Two laminated stator stacks lie one above the other with a ring magnet between them, 60 mm inside, 82 outside and 3 thick. The magnet drives its flux from one stack to the other through the poles. It is brittle, and six M4 screws pull the stacks together.

We need a piece inside the magnet that takes the screws' load and centres the magnet while the stack is bonded. From the stator's axis: the bore of the stacks is 34 across and a hub fills it; the screws stand on radius 26, at 30° and every 60° from there; a 4 mm dowel stands on radius 26 at 0°; an insulating sleeve of 6.2 mm passes at radius 23.5, 180°. The piece must not give the flux a short way across. Quantity: 500 a year.

Steel would lead the flux straight from stack to stack, so I take aluminium, 5052-H32 sheet. It is 3 mm thick like the magnet, so the screws press on the spacer as well as on the brittle ring. Laser cutting gives the outline, and tumbling takes off the burrs that would hold the stacks apart.

The outside is 59.6 across, which leaves the magnet 0.2 all round. The bore is 34.4, just clear of the hub.

Closed 4.5 mm holes for screws and dowel would leave a rim of 1.55 mm, half the sheet's thickness. I make them seven slots that open outward; the lands between them still centre the magnet. The sleeve gets a closed hole of 6.4 mm, with 3.1 mm of metal between it and the bore.

The part in build123d (millimetres):

```python
"""Stack spacer."""

from collections import namedtuple
from math import atan2, cos, degrees, radians, sin
from build123d import *

CLEARANCE = {2: 2.4, 2.5: 2.9, 3: 3.4, 4: 4.5, 5: 5.5, 6: 6.6, 8: 9}
Pattern = namedtuple("Pattern", "r count start")  # holes on a circle, the first at the angle start
PASSAGE_ANGLE = 165
HUB_CIRCLE = Pattern(23.5, 6, PASSAGE_ANGLE)
MAGNET_T = 3
STATOR_BORE_R = 17
STATOR_SCREWS = Pattern(26, 6, 30)
SLEEVE_D = 6.2
MAGNET_IN = 30
MAGNET_PLAY = 0.2


def polar(r, angle, z=0):
    return (r * cos(radians(angle)), r * sin(radians(angle)), z)


def ring(pattern, z=0):
    return [polar(pattern.r, pattern.start + 360 * k / pattern.count, z) for k in range(pattern.count)]


STATOR_HOLES = [(at[:2], CLEARANCE[4]) for at in ring(STATOR_SCREWS)] + [((STATOR_SCREWS.r, 0), 4.1)]
LEAD_HOLE = (-HUB_CIRCLE.r, 0)

# It shares the screws' load with the magnet and centres it
with BuildPart() as spacer:
    with BuildSketch():
        Circle(MAGNET_IN - MAGNET_PLAY)
        Circle(STATOR_BORE_R + 0.2, mode=Mode.SUBTRACT)
        for at, _ in STATOR_HOLES:
            with Locations(Location(at, degrees(atan2(at[1], at[0]))) * Pos(MAGNET_T / 2, 0)):
                SlotCenterToCenter(MAGNET_T, CLEARANCE[4], mode=Mode.SUBTRACT)
        with Locations(LEAD_HOLE):
            Circle(SLEEVE_D / 2 + 0.1, mode=Mode.SUBTRACT)
    extrude(amount=MAGNET_T)

result = spacer.part
```
